Forty times a year we need the stretching link in a leather forearm cuff, which a hand-turned lacing dial tightens round the arm. It joins the cuff's inner tongue to its outer shell and lets the cuff give as the muscle swells. Measured from the elbow end along the cuff's axis, the cuff is 125 mm long. The tongue's outer face tapers from 39 mm radius at the elbow to 32 mm at the wrist, and the shell's inner face lies 1 mm outside it. Counted round the arm from its top, the tongue ends at 82° and the shell begins at 104°. A tape binding needs 1 mm beyond the piece at each end. The arm's weight rests on a plate elsewhere. Left and right cuffs are mirror images, and sweat is constant.

Between tongue and shell 22° is open: about 15 mm at the elbow end and 12 mm at the wrist. Strong elastic, 1 mm thick, bridges it and fills the space between the two leather layers, so both lie flat at the seams. The edges still make small steps towards the arm: 1.5 mm where the tongue ends and 1 mm where the elastic ends.

Each seam needs a lap of at least 10 mm for its stitches. At the narrow end, 10 mm on a radius of 32 is 18°, so the piece reaches from 64° to 122°, 58° in all. At the elbow the same angle gives about 12 mm.

It is 123 mm long, which leaves 1 mm at each end for the binding. The binding crosses the open 22° and is sewn to both leathers, so it must be a stretch tape; a plain one would keep the elastic from giving at both ends. Because the cuff tapers, the flat pattern is a sector of a ring and not a rectangle; a straight strip would pucker at the wrist. The pattern is symmetrical about its middle, so the same cut piece fits the left and the right cuff.

CAD program (FreeCAD, mm):

```python
"""Forearm elastic. x runs along the cuff's axis from its elbow end. The piece is drawn with its middle at the top, from -29 to 29 degrees;
in the cuff it is turned 93 degrees about x, to lie from 64 to 122."""

import math
import FreeCAD as App
import Part
from FreeCAD import Vector

ELASTIC = 1
SEAM_LAP = 10
FORE_LENGTH, FORE_NEAR, FORE_FAR = 125, 37.5, 30.5
TONGUE = 1.5
BINDING = (7, 1)  # width of the tape, and how far it stands past the leather
FORE_TURNS = {"elastic": 64, "shell": 104}


def radius(x, lift):
    return FORE_NEAR + (FORE_FAR - FORE_NEAR) * x / FORE_LENGTH + lift


def lap():
    """The degrees by which the elastic laps tongue and shell."""
    return math.ceil(math.degrees(SEAM_LAP / (FORE_FAR + TONGUE)))


def make_cuff_insert():
    x0, x1 = BINDING[1], FORE_LENGTH - BINDING[1]
    r0, r1 = radius(x0, TONGUE), radius(x1, TONGUE)
    arc = FORE_TURNS["shell"] + lap() - FORE_TURNS["elastic"]
    profile = Part.Face(Part.makePolygon([
        Vector(x0, 0, r0),
        Vector(x1, 0, r1),
        Vector(x1, 0, r1 + ELASTIC),
        Vector(x0, 0, r0 + ELASTIC),
        Vector(x0, 0, r0),
    ]))
    profile.rotate(Vector(0, 0, 0), Vector(1, 0, 0), -arc / 2)
    return profile.revolve(Vector(0, 0, 0), Vector(1, 0, 0), arc)


result = make_cuff_insert()
Part.show(result)
```
